This part is the thermal switch of a surge cartridge. It carries the surge, and when the solder under its end melts it must spring open and free a lever.

x is from the module's middle, plus toward the surge element; z from the cartridge's middle.
- Fixed end: welded to a flat leg facing down at z 18.9, x 2.1 to 7.1.
- Soldered end: a pad 9 mm wide, z −9.8 to −6.8, with the solder's face at x −0.9.
- The lever's plate fills x −1.2 to −2.4 between the two ends. Its lower edge, at z −5, pushes down with 4 to 5 N and must be held until the solder melts.
- After release, clear the plate's far face by 1 mm or more.
- Pull on the solder: 3 to 6 N for good.
- The case wall is at x −7.6.
- Surge 40 kA, 8/20 µs; air up to 70 °C.
- 300,000 a year.

One piece has to be conductor, spring and catch, which points to phosphor bronze: 0.5 × 9 mm, stamped and formed on a multi-slide, then tinned. Its 4.5 mm² warms by about 40 K in the full surge.

Once soldered, it runs from the weld out to x −3.5, turns down and bridges the lever with 0.85 to spare. Below the lever it steps back in at 75° to the solder pad. The lever's edge rests on that step, so its push becomes shear in the 27 mm² joint, about 0.2 MPa.

The free arm is about 27 long, and the run of 5.6 from the weld to the upper bend flexes with it. With the upper bend opened by about 7° and the foot soldered down by 3.2, it would pull with 110,000 × 0.094 × 3.2 / (27³ / 3 + 27² × 5.6) = 3.1 N, at about 220 MPa near the root. That is only just above the 3 N needed: one degree less in the bend makes it 2.7 N, and the spring slackens a little over the years. Formed in its soldered shape, with 90° between run and arm, the strip would not pull or spring open at all. The upper bend is therefore opened by 10°, to 100°, so that the free foot stands 4.7 further out; the program draws this free shape. Soldered down, it pulls with 3.1 × 4.7 / 3.2 = 4.6 N, at about 330 MPa. When the solder melts it rises by almost 10°, until the elbow above the step rests on the case wall: quite free, the elbow would reach x −7.7, 0.1 past the wall. The foot then stands 2.8 clear of the lever. Bends have an inside radius of 1, twice the thickness, to spare hard strip from cracks.

The part in FreeCAD (millimetres):

```python
"""Disconnect strip. A leaf spring, welded to the upper blade's leg. It bridges the lever, and its foot is pressed down and soldered.
Drawn free: its upper bend is 10 degrees more open than in the soldered shape, which gives the pull."""

import FreeCAD as App
import Part
from FreeCAD import Vector
from math import cos, radians, sin, tan

FIT = 0.1
DECK = -1.1  # top of the partition, on which the lever rides
BLADE_Y = 28
LEG_W, LEG_X, LEG_Z = 28, (2.1, 7.1), 18.9
JOINT_W = 9
JOINT_Y = BLADE_Y + (LEG_W - JOINT_W) / 2
JOINT_X, JOINT_Z = -0.6, (-9.8, -6.8)
SOLDER_T = 0.3
LEVER_T, LEVER_X = 1.2, DECK - FIT
LEVER_FACE = LEVER_X - LEVER_T
SHIELD_Z = (-5, 17.8)
STRIP_T = 0.5
STRIP_R = 1
STRIP_X = -3.5
STRIP_STEP = 75
STRIP_LIFT = 10  # degrees by which the free arm stands further out than the soldered one


def beside(point, along, d):
    """The point at distance d beside a line in x and z that runs along the given direction."""
    return point + along.cross(Vector(0, 1, 0)).normalize() * d


def bent(points, t, r):
    """The section of a strip of thickness t along its middle line, with inside radius r."""
    radius = r + t / 2
    edges = []
    last = beside(points[0], points[0] - points[1], t / 2)
    # along one side of the strip, then back along the other
    for path in (points, points[::-1]):
        start = beside(path[0], path[1] - path[0], t / 2)
        edges.append(Part.LineSegment(last, start).toShape())
        last = start
        for a, p, b in zip(path, path[1:], path[2:]):
            u, v = (p - a).normalize(), (b - p).normalize()
            half = u.getAngle(v) / 2
            reach = radius * tan(half)
            apex = p + (v - u).normalize() * (radius / cos(half) - radius)
            arc_start = beside(p - u * reach, u, t / 2)
            arc_middle = beside(apex, u + v, t / 2)
            arc_end = beside(p + v * reach, v, t / 2)
            edges.append(Part.LineSegment(last, arc_start).toShape())
            edges.append(Part.Arc(arc_start, arc_middle, arc_end).toShape())
            last = arc_end
        end = beside(path[-1], path[-1] - path[-2], t / 2)
        edges.append(Part.LineSegment(last, end).toShape())
        last = end
    return Part.Face(Part.Wire(edges))


STRIP_ROOT, STRIP_FOOT = LEG_Z - STRIP_T / 2, JOINT_X - SOLDER_T - STRIP_T / 2


def strip_step(x):
    """A point of the step in the strip's middle line; the lever's edge bears on this step."""
    return x, SHIELD_Z[0] - STRIP_T / 2 / sin(radians(STRIP_STEP)) - (x - LEVER_FACE) / tan(radians(STRIP_STEP))


def lifted(x, z):
    """Where a point of the soldered arm stands in the free strip, swung out about the upper bend."""
    u, v, lift = x - STRIP_X, z - STRIP_ROOT, radians(STRIP_LIFT)
    return STRIP_X + u * cos(lift) + v * sin(lift), STRIP_ROOT + v * cos(lift) - u * sin(lift)


SOLDERED_ARM = [strip_step(STRIP_X), strip_step(STRIP_FOOT), (STRIP_FOOT, JOINT_Z[0])]
STRIP_PATH = [(LEG_X[1], STRIP_ROOT), (STRIP_X, STRIP_ROOT), *[lifted(x, z) for x, z in SOLDERED_ARM]]

section = bent([Vector(x, JOINT_Y - JOINT_W / 2, z) for x, z in STRIP_PATH], STRIP_T, STRIP_R)
strip = section.extrude(Vector(0, JOINT_W, 0))

result = strip
Part.show(result)
```
